This is the standard letter key of a home computer. Each machine has 52, so we need 5.2 million a year.

Take the slider's axis as centre and z from the key circuit. The cap sits on an acetal slider whose top is at z 21.5, with a socket 3 × 2 mm and 4.3 mm deep. It travels 3.5 mm down. A fixed guide, 7.6 mm across, stands round the slider up to z 17.7, and the frame's top is at z 7.8. A spring 8.8 mm across pushes up under the cap at z 21.5, with about 0.6 N at full travel.

Neighbouring keys stand 19 mm away on all sides. Fingers must find the middle of the key, and children hit it with 20 N. It must go on by hand pressure and stay on.

At 5.2 million a year the cap has to fall out of a plain two-plate mould, so it is a hollow ABS shell without undercuts.

The skirt is 18.3 mm square, which leaves 0.7 mm between neighbours. It starts at z 11.7 and comes down to 8.2, still 0.4 mm above the frame. The sides taper to about 13 mm at the top, so a finger that lands between two keys meets one of them. A cylindrical dish marks the middle, about 0.45 mm below the rounded edges at its sides.

Walls are 1.2 mm. The roof's underside lies at z 21.5, flat on the slider, so a 20 N blow passes through that face and not through the peg. The roof is 1.4 mm thick under the dish.

The peg is 4 mm long and 1.7 mm wide, with four small crush ribs that measure 2.08 mm across. They give 0.08 mm of squeeze in the 2 mm socket, and the ribs take up moulding scatter across that width that a full-width peg couldn't.

Along the socket's 3 mm side the peg measures 2.8 mm, which leaves 0.1 mm at each end. A 3 mm peg would have no play there, so a few hundredths of scatter could make it jam on the way in or strain the slider.

CAD program (CadQuery, mm):

```python
"""Cap 19."""

import cadquery as cq

PITCH = 19
CAP_GAP = 0.35
CAP_TOP = 23.5
CAP_SKIRT = 11.7
CAP_LEAN = 2.6
CAP_SHIFT = 0.8
DISH = 0.6
CAP_WALL, CAP_ROOF = 1.2, CAP_TOP - 2
PEG_L, PEG_W, PEG_H, CRUSH_R, GRIP = 3, 2, 4, 0.25, 0.08  # a cap's peg holds in its slider by four crush ribs


def cap_body(length, inset, top, corner=1.2):
    """The tapered body of a cap, from its skirt up to top."""
    sections = []
    for z in (CAP_SKIRT, top):
        rise = (z - CAP_SKIRT) / (CAP_TOP - CAP_SKIRT)
        margin = 2 * (CAP_GAP + inset + CAP_LEAN * rise)
        section = cq.Sketch().rect(length - margin, PITCH - margin).vertices().fillet(max(corner - inset, 0.5))
        sections.append(section.moved(cq.Location((0, CAP_SHIFT * rise, z))))
    return cq.Workplane("XY").placeSketch(*sections).loft()


def make_cap(length, dish=DISH, edge=0.6):
    """A hollow cap with a peg for its slider."""
    peg_plane = cq.Workplane("XY", origin=(0, 0, CAP_ROOF - PEG_H))
    peg = peg_plane.rect(PEG_L - 0.2, PEG_W - 0.3).extrude(PEG_H).edges("|Z").fillet(0.3)  # 0.1 mm of play at each end of the socket
    ribs = (
        cq.Workplane("XY", origin=(0, 0, CAP_ROOF - PEG_H))
        .rarray(PEG_L / 2, PEG_W + GRIP - 2 * CRUSH_R, 2, 2)
        .circle(CRUSH_R)
        .extrude(PEG_H)
    )
    room = cap_body(length, CAP_WALL, CAP_ROOF).faces(">Z").edges().fillet(0.3).cut(peg.union(ribs))

    top_length = length - 2 * (CAP_GAP + CAP_LEAN)
    radius = (top_length / 2 + 0.5) ** 2 / (2 * dish)
    hollow = cq.Workplane("XZ", origin=(0, 0, CAP_TOP - dish + radius)).circle(radius).extrude(2 * PITCH, both=True)
    return cap_body(length, 0, CAP_TOP).cut(hollow).faces(">Z").edges().fillet(edge).cut(room)


def make_main_cap(units):
    return make_cap(units * PITCH)


result = make_main_cap(1)
```
